The rear end of a gripper's 32 mm air cylinder needs a removable closure, 800 a year. From the rear face, the cylinder has a 33.3 mm recess to a depth of 6.8 mm, then a cone that narrows to 32.6 at 7.8. An internal retaining ring lies between 2.2 and 3.5; its lugs reach in to 13.1 mm from the axis. An O-ring of 33 x 1.5 sits in a 35.5 mm groove of the cylinder wall, from 4.5 to 6.6. The piston's bumper, 24 mm across, must land on a flat face at 8.0. Air at 7 bar pushes the closure out with about 610 N, and nothing may stand above the rear face.

Brass C360 turns quickly from bar and needs no coating, which suits a plain disc at this volume.

The disc is 33.2 mm across and runs from the retaining ring's face at 3.5 to the bumper's face at 8.0, so it is 4.5 thick. On this diameter the O-ring is squeezed from 1.5 to 1.15 mm, or 23%. The inner edge tapers by 0.45 over 1.2 mm. This taper spreads the O-ring as the plug goes in, and then meets the cylinder's cone, which keeps the plug from sliding on into the bore.

The shoulder's outer corner is broken by only 0.1, so that the retaining ring bears close to its groove. A raised centre, 23.2 across and 3.1 high, passes inside the ring's lugs with 1.5 mm to spare and ends 0.4 below the rear face.

The part in build123d (millimetres):

```python
"""Bore plug."""

from build123d import *

MOUTH = 0.3  # chamfer on the rim of the raised centre
RECESS_D = 33.3
PLUG_D, PLUG_Y = RECESS_D - 0.1, 3.5
PLUG_END, PLUG_LEAD = 8, (0.45, 1.2)  # its inner face, and its lead-in for the seal (deep, long)
BOSS_D, BOSS_H = 23.2, 3.1


def half_section(points):
    """The (radius, z) outline of a turned piece."""
    with BuildSketch(Plane.XZ, mode=Mode.PRIVATE) as section:
        with BuildLine():
            Polyline(*points, close=True)
        make_face()
    return section.sketch


def plug_section():
    """(radius, z) of the bore plug; z = 0 is the shoulder that bears on the ring."""
    r, boss, inner = PLUG_D / 2, BOSS_D / 2, PLUG_END - PLUG_Y
    return [(boss - MOUTH, -BOSS_H), (boss, MOUTH - BOSS_H), (boss, 0), (r - 0.1, 0), (r, 0.1), (r, inner - PLUG_LEAD[1]), (r - PLUG_LEAD[0], inner)]


section = plug_section()
with BuildPart() as plug:
    revolve(half_section([(0, section[0][1]), *section, (0, section[-1][1])]), Axis.Z)

result = plug.part
```
